This beam carries the two rear feet of a worm gearbox, from which a heavy cable reel hangs out to the rear. Datum: the middle of its top face; x along the beam, y to the rear.

- Two posts, 55 mm square, support it at x = ±117.5. Two 55 mm square ties meet its front face at the same places.
- Its ends get 3 mm covers, flush with the posts' outer faces, 290 mm apart.
- The feet are centred at x = −26 and x = 114, both at y = 6.5. Each is held by an M12 stud in a steel bush, 19.8 mm in diameter and 55 mm long under a 28 mm head that rests on the beam.
- Downward load: up to 3,600 N at the left foot and 5,100 N at the right one.
- Yearly need: 200.

The right foot stands almost over a post, so the left one decides the bending: 3,600 N between supports 235 mm apart gives 201 N m. A 55 x 55 x 3 mm tube in S235 has about 7,000 mm³ left at the bush holes, and sees 29 MPa. The same 55 mm width fits the posts and ties face to face.

It is sawn to 284 mm, which leaves room for the covers. Two 20 mm holes go through both the upper and the lower wall. A bush that is welded into both walls stays upright when the foot pushes or pulls; a thread in one 3 mm wall would hold less than two turns. The holes leave 0.2 mm for dropping the bushes in.

A 4 mm vent in the underside, clear of the holes, releases air while the covers are welded.

The part in build123d (millimetres):

```python
"""Rear seat beam. The origin is the middle of the tube, 27.5 below the brief's datum; x and y are the same."""

from build123d import *

TUBE, TUBE_WALL, TUBE_R = 55, 3, 4
CAP_T = 3
VENT_D = 4  # lets the air out of each tube while it is welded
PEDESTAL_X, PEDESTAL_W = -106, 290
PEDESTAL_FRONT, PEDESTAL_D = -102, 155
SEAT_BEAM_L = PEDESTAL_W - 2 * CAP_T
POST_YS = [PEDESTAL_FRONT + TUBE / 2, PEDESTAL_FRONT + PEDESTAL_D - TUBE / 2]
BUSH_HOLE = 20
FOOT_HOLES = (140, 100)
AXIS_X = -62
GEAR_Y = -18
DOWN = (Align.CENTER, Align.CENTER, Align.MAX)
SIDES = (-1, 1)


def frame_tube(length):
    """Square tube along x, vented through its underside."""
    with BuildPart() as tube:
        with BuildSketch(Plane.YZ):
            RectangleRounded(TUBE, TUBE, TUBE_R)
            RectangleRounded(TUBE - 2 * TUBE_WALL, TUBE - 2 * TUBE_WALL, TUBE_R - TUBE_WALL, mode=Mode.SUBTRACT)
        extrude(amount=length / 2, both=True)
        Cylinder(VENT_D / 2, TUBE, align=DOWN, mode=Mode.SUBTRACT)
    return tube.part


def seat_holes(row):
    """Where the feet of worm box 090 fall on the front (0) or rear (1) seat beam."""
    y = GEAR_Y + SIDES[row] * FOOT_HOLES[1] / 2 - POST_YS[row]
    return [(AXIS_X + side * FOOT_HOLES[0] / 2 - PEDESTAL_X, y) for side in SIDES]


row = 1

with BuildPart() as beam:
    add(frame_tube(SEAT_BEAM_L))
    with Locations(seat_holes(row)):
        Hole(BUSH_HOLE / 2)

result = beam.part
```
